- Stiffens the top edge of a removable steel panel on a seabed grab, where the panel is bolted on. Four a year.
- The panel is 1,114 wide and 10 thick. Datum: middle of its top edge, outer face.
- Five M12 hexagon bolts, 18 across flats, go through from outside at a pitch of 241, 36 below the edge. A socket must reach them.
- A cylinder notch, 248 wide, begins 71 below the edge and must stay clear.
- Two lashing rings on the panel, at ±482 and 111 below the edge, may each be pulled outward with 500 kg.
- Seawater and deck handling; people grip this edge.

The panel needs stiffness against an outward pull, so the material should stand outward. An angle section in S355 does that without bending. It is 70 × 40 × 8, made from stock 80 × 40 × 8 by sawing 10 mm off the long leg, and has five holes.

The 70 leg lies on the panel and ends 1 mm above the notch. The 40 leg stands out along the top edge. Against outward bending the angle has about 95,000 mm⁴, sixteen times a 70 mm strip of the 10 mm panel.

The 13.5 mm holes are 36 from the heel. That leaves 28 mm under the standing leg, enough for a socket on an 18 mm head. The bolts clamp angle and panel together, so the lashing load does not rest on the welds alone.

It is as long as the panel. The sawn ends are broken 0.5 mm because hands meet them, and it is painted with the panel. Hands also meet the long sawn edge above the notch. With only the ends broken, 1,114 mm of raw edge would stay there, so its outer corner is broken 0.5 mm too, over the full length.

CAD program (CadQuery, mm):

```python
"""Panel angle, drawn upside down: from the middle of the panel's top edge, Z runs down its outer face and Y outward."""

import cadquery as cq

CLEAR = {3: 3.4, 4: 4.5, 5: 5.5, 6: 6.6, 8: 9, 10: 11, 12: 13.5}
EDGE_BREAK = 0.5  # comes off the cut edges that a hand meets, where a piece is too large to tumble
BAY_W = 1140
SIDE_T = 12
INNER_X = BAY_W / 2 - SIDE_T
ANGLE_H, ANGLE_W, ANGLE_T = 70, 40, 8
BAND_BOLT_X = [241 * k for k in range(-2, 3)]
BAND_BOLT_H = 36

ANGLE_L = 2 * INNER_X - 2
ANGLE_SECTION = [(0, 0), (ANGLE_W, 0), (ANGLE_W, ANGLE_T), (ANGLE_T, ANGLE_T), (ANGLE_T, ANGLE_H), (0, ANGLE_H)]
hole = CLEAR[12]

bar = cq.Workplane("YZ").polyline(ANGLE_SECTION).close().extrude(ANGLE_L / 2, both=True)
sawn = bar.edges(cq.selectors.NearestToPointSelector((0, ANGLE_T, ANGLE_H)))  # outer corner of the long sawn edge
bar = bar.edges("<X or >X").add(sawn).chamfer(EDGE_BREAK)

holes = (
    cq.Workplane("XZ")
    .pushPoints([(x, BAND_BOLT_H) for x in BAND_BOLT_X])
    .circle(hole / 2)
    .extrude(-ANGLE_W)
)

result = bar.cut(holes)
```
